- Holds up the inner end of a motor controller's floor plate on a drone's arm. The plate's outer end is already fixed to the motor's mount.
- Datum: the arm tube's axis.
- Arm: thin aluminium tube, 40 mm outside, 0.8 mm wall. It must not be drilled or dented here.
- Floor plate: underside level at z = 25 mm. Two M3 screws come down through it at y = ±14 mm.
- The place along the arm must adjust during assembly, then hold.
- Load: about 0.2 kg of controller, cover and plate, shaken at 10 g, so 20 N.
- Outdoors, in chemical mist.
- Quantity: 1,800 a year.

Since the tube can't be drilled, the piece grips it as a split ring. The bore is 40.1 mm, so it slides into place, and a 1.5 mm slit underneath lets one M3 screw draw it shut. A 14 mm width spreads the grip on the 0.8 mm wall; the load is only 20 N.

I mill it from 6061-T6 flat bar, saw the slit, and anodise it against the spray. The ring is 43 mm outside, which leaves it thin enough to close. Two 4 mm ears carry the pinch screw 28 mm below the axis: one is clear, the other tapped, so no nut is needed.

The top is a flat 36 mm wide at z = 25. Its two M3 threads are 6.5 mm deep and blind. The drill stops at z = 17, about 1.5 mm above the bore, so a screw can't reach the tube.

CAD program (CadQuery, mm):

```python
"""Saddle."""

import cadquery as cq

SLIT = 1.5  # of every pinch clamp
CLAMP_PLAY = 0.1  # of a metal pinch clamp before it is drawn shut, on the diameter
PITCH = {3: 0.5, 4: 0.7, 5: 0.8}
CLEAR = {3: 3.4, 4: 4.5, 5: 5.5}
TUBE_D = 40
RING_D = 43
MOUNT_TOP = 25
EAR_T = 4
PINCH_Z = -28
SADDLE_L, SADDLE_W = 14, 36
SADDLE_SCREWS = [(0, y) for y in (14, -14)]


def pinch_ring(top_w, length):
    """A clamp round the arm tube: a flat top, and ears underneath."""
    ears_w = 2 * EAR_T + SLIT
    ears_h = 4.5 - PINCH_Z
    root_z = -((RING_D / 2) ** 2 - (ears_w / 2) ** 2) ** 0.5
    section = cq.Workplane("YZ", origin=(-length / 2, 0, 0))
    top = section.center(0, MOUNT_TOP / 2).rect(top_w, MOUNT_TOP).extrude(length)
    ears = (
        cq.Workplane("YZ", origin=(-length / 2, 0, -ears_h / 2))
        .rect(ears_w, ears_h)
        .extrude(length)
    )
    return (
        cq.Workplane("YZ", origin=(-length / 2, 0, 0))
        .circle(RING_D / 2)
        .extrude(length)
        .union(top)
        .union(ears)
        .edges("|X")
        .edges(cq.selectors.BoxSelector((-1, -ears_w, root_z - 0.5), (1, ears_w, root_z + 0.5)))
        .fillet(2.5)
        .cut(
            cq.Workplane("YZ", origin=(-length / 2, 0, 0))
            .circle((TUBE_D + CLAMP_PLAY) / 2)
            .extrude(length)
        )
    )


# Opens the clamp from its axis downward, in the plane y = 0.
slit = cq.Workplane("XY").box(200, SLIT, 50).translate((0, 0, -25))

saddle = pinch_ring(SADDLE_W, SADDLE_L).cut(slit)

# An M3 screw's way across the slit: clear in the near ear, tapped in the far one.
saddle = (
    saddle
    .copyWorkplane(cq.Workplane("XZ", origin=(0, -EAR_T - SLIT / 2, PINCH_Z)))
    .circle(CLEAR[3] / 2)
    .cutBlind(-EAR_T)
    .copyWorkplane(cq.Workplane("XZ", origin=(0, SLIT / 2, PINCH_Z)))
    .circle(3 / 2)
    .cutBlind(-EAR_T)
)

# Blind M3 threads in the flat top, each with its tap drill running on below.
saddle = (
    saddle
    .copyWorkplane(cq.Workplane("XY", origin=(0, 0, MOUNT_TOP)))
    .pushPoints(SADDLE_SCREWS)
    .circle((3 - PITCH[3]) / 2)
    .cutBlind(-(6.5 + 3 * PITCH[3]))
    .copyWorkplane(cq.Workplane("XY", origin=(0, 0, MOUNT_TOP)))
    .pushPoints(SADDLE_SCREWS)
    .circle(3 / 2)
    .cutBlind(-6.5)
)

result = saddle
```
